On the flat front of a 100 mm toy robot sits a chest piece that gives the toy its character. It should read as two like halves, each with a switch area above a dial area, and be in a colour that stands out from a black body.

Requirements, measured from the chest's centre on the body's front face:

- The body sheet is 0.23 mm thick, with four slots 2.8 mm wide × 0.63 mm high at 7 mm left and right, 13.185 mm above and below.
- Raised ribs on the body leave 28.9 mm clear between them, and another rib begins 14.05 mm below the centre.
- The body's top shoulder begins about 16 mm above.
- It carries no load but finger pressure, and must not rattle while the toy walks.
- No raw edge may face outward.
- Indoors; 20,000 a year.

One pressing with a groove gives two halves without a joint between them. I draw it from 0.23 mm steel, restrike the details, trim it, then tin it and lacquer it red.

It is 28.4 × 26.6 mm, which clears the ribs and puts the upper and lower walls over the slots. The front is a 26 mm radius curve that stands out 7 mm at mid-height and falls away above and below, so the draw is shallow at those edges. The walls slope inward so that the punch comes free, and the front edge is rounded to 1 mm.

A V groove, 2.4 mm wide, parts the halves. Each has a switch panel raised 0.25 mm and a dial panel sunk by the same amount; both follow the curve and stiffen it. The last 0.6 mm of wall is upright. Four 2.4 mm tabs run straight down from it and fold behind the body sheet, which hides the rim.

The part in FreeCAD (millimetres):

```python
"""Chest."""

import math
import FreeCAD as App
import Part
from FreeCAD import Vector

TIN, TIN_R = 0.23, 0.2  # thickness, inner bend radius
TAB_W, TAB_L = 2.4, 1.6
CHEST_W = 28.4
CHEST_H = 26.6
CHEST_OUT = 7
CHEST_R = 26
CHEST_TAPER, CHEST_CORNER, CHEST_EDGE, CHEST_TAB_X = (0.9, 0.4), 1.4, 1, 7
GROOVE_W, GROOVE_D = 2.4, 1.1
FIELD_X, FIELD_W, FIELD_H = 6.9, 9.4, 0.25
SWITCH_FIELD, DIAL_FIELD = (4.8, 11), (-11.6, -2.2)  # from the middle of the chest
COLLAR_H = 0.6  # upright foot of a pressing, from which its tabs run

X, Z = Vector(1, 0, 0), Vector(0, 0, 1)
YZ = App.Rotation(Vector(1, 1, 1), 120)  # x to y, y to z, z to x


def polar(length, angle, start=(0, 0)):
    return (start[0] + length * math.cos(math.radians(angle)), start[1] + length * math.sin(math.radians(angle)))


def outline(corners):
    """A polygon whose corners may carry a radius: (x, y) or (x, y, r)."""
    points = [Vector(c[0], c[1], 0) for c in corners]
    starts, ends, arcs = [], [], []
    for i, corner in enumerate(corners):
        point = points[i]
        start = end = point
        arc = None
        if len(corner) > 2:
            r = corner[2]
            a = (points[i - 1] - point).normalize()
            b = (points[(i + 1) % len(points)] - point).normalize()
            half = a.getAngle(b) / 2
            start = point + a * (r / math.tan(half))
            end = point + b * (r / math.tan(half))
            middle = point + (a + b).normalize() * (r / math.sin(half) - r)
            arc = Part.Arc(start, middle, end).toShape()
        starts.append(start)
        ends.append(end)
        arcs.append(arc)
    edges = []
    for i, arc in enumerate(arcs):
        if arc:
            edges.append(arc)
        edges.append(Part.LineSegment(ends[i], starts[(i + 1) % len(starts)]).toShape())
    return Part.Face(Part.Wire(edges))


def rounded(width, height, radius):
    x, y = width / 2, height / 2
    return outline([(-x, -y, radius), (x, -y, radius), (x, y, radius), (-x, y, radius)])


def rim_tab(side, end):
    """A tab on the pressing's rim at z = 0.
    It passes a sheet of that thickness and is folded inward under it."""
    tab = outline([
        (0, 0.2),
        (0, -2 * TIN, TIN_R + TIN),
        (-TAB_L, -2 * TIN),
        (-TAB_L, -TIN),
        (-TIN, -TIN, TIN_R),
        (-TIN, 0.2),
    ]).extrude(Z * TAB_W)
    corner = Vector(side * CHEST_TAB_X - end * TAB_W / 2, end * CHEST_H / 2, 0)
    tab.Placement = App.Placement(corner, App.Rotation(Z, end * 90 - 90) * YZ)
    return tab


def chest_form(inset, below=0):
    """The twin chest, rim on z = 0, y upward; inset gives the inside of the sheet."""
    width, height, radius = CHEST_W - 2 * inset, CHEST_H - 2 * inset, CHEST_R - inset
    origin = Vector(0, 0, CHEST_OUT - CHEST_R)
    rim = rounded(width, height, CHEST_CORNER - inset)
    crown = rounded(width - 2 * CHEST_TAPER[0], height - 2 * CHEST_TAPER[1], CHEST_CORNER - inset)
    form = Part.makeLoft(
        [rim.translated(Z * COLLAR_H).OuterWire, crown.translated(Z * (CHEST_OUT + 0.5)).OuterWire], True, True
    )
    barrel = Part.makeCylinder(radius, 2 * CHEST_W)
    barrel.Placement = App.Placement(origin - X * CHEST_W, YZ)
    form = form.common(barrel)
    top = max(form.Faces, key=lambda f: f.CenterOfMass.z)
    form = form.makeFillet(CHEST_EDGE - inset, top.Edges)
    form = form.fuse(rim.translated(Z * -below).extrude(Z * (COLLAR_H + below))).removeSplitter()

    half = GROOVE_W + 1.5 * inset
    groove = outline([
        (-half, CHEST_R + GROOVE_D),
        (0, CHEST_R - GROOVE_D - inset * 1.4, 0.6 + inset),
        (half, CHEST_R + GROOVE_D),
    ])
    form = form.cut(groove.translated(origin).revolve(origin, X, 360))

    for side in (-1, 1):
        for (low, high), rise in ((SWITCH_FIELD, FIELD_H), (DIAL_FIELD, -FIELD_H)):
            field = chest_field(side, low, high, rise, inset)
            form = form.fuse(field) if rise > 0 else form.cut(field)
    return form.removeSplitter()


def chest_field(side, low, high, rise, inset):
    """A panel that follows the chest's curve, raised or sunk, with sloping edges."""
    centre, radius = CHEST_OUT - CHEST_R, CHEST_R - inset
    grow = -math.copysign(0.4 * inset, rise)
    ends = [math.degrees(math.asin(y / CHEST_R)) for y in (low - grow, high + grow)]
    half, skin, buried = FIELD_W / 2 + grow, radius + rise, radius - rise

    section = [(-half, skin), (half, skin), (half + 2 * FIELD_H, buried), (-half - 2 * FIELD_H, buried)]
    section = [Vector(side * FIELD_X + x, r, centre) for x, r in section]
    ring = Part.Face(Part.makePolygon(section + section[:1])).revolve(Vector(0, 0, centre), X, 360)

    (a, b), (c, d) = [
        [Vector(-CHEST_W, *polar(r, 90 - e, (0, centre))) for e in (ends[0] - g, ends[1] + g)]
        for r, g in ((skin, 0), (buried, 1.1))
    ]
    far = [p + (p - q) * 6 for p, q in ((a, c), (b, d), (d, b), (c, a))]
    return ring.common(Part.Face(Part.makePolygon(far + far[:1])).extrude(X * (2 * CHEST_W)))


chest = chest_form(0).cut(chest_form(TIN, 1))
chest = chest.multiFuse([rim_tab(side, end) for side in (-1, 1) for end in (-1, 1)])

result = chest.removeSplitter()
Part.show(result)
```
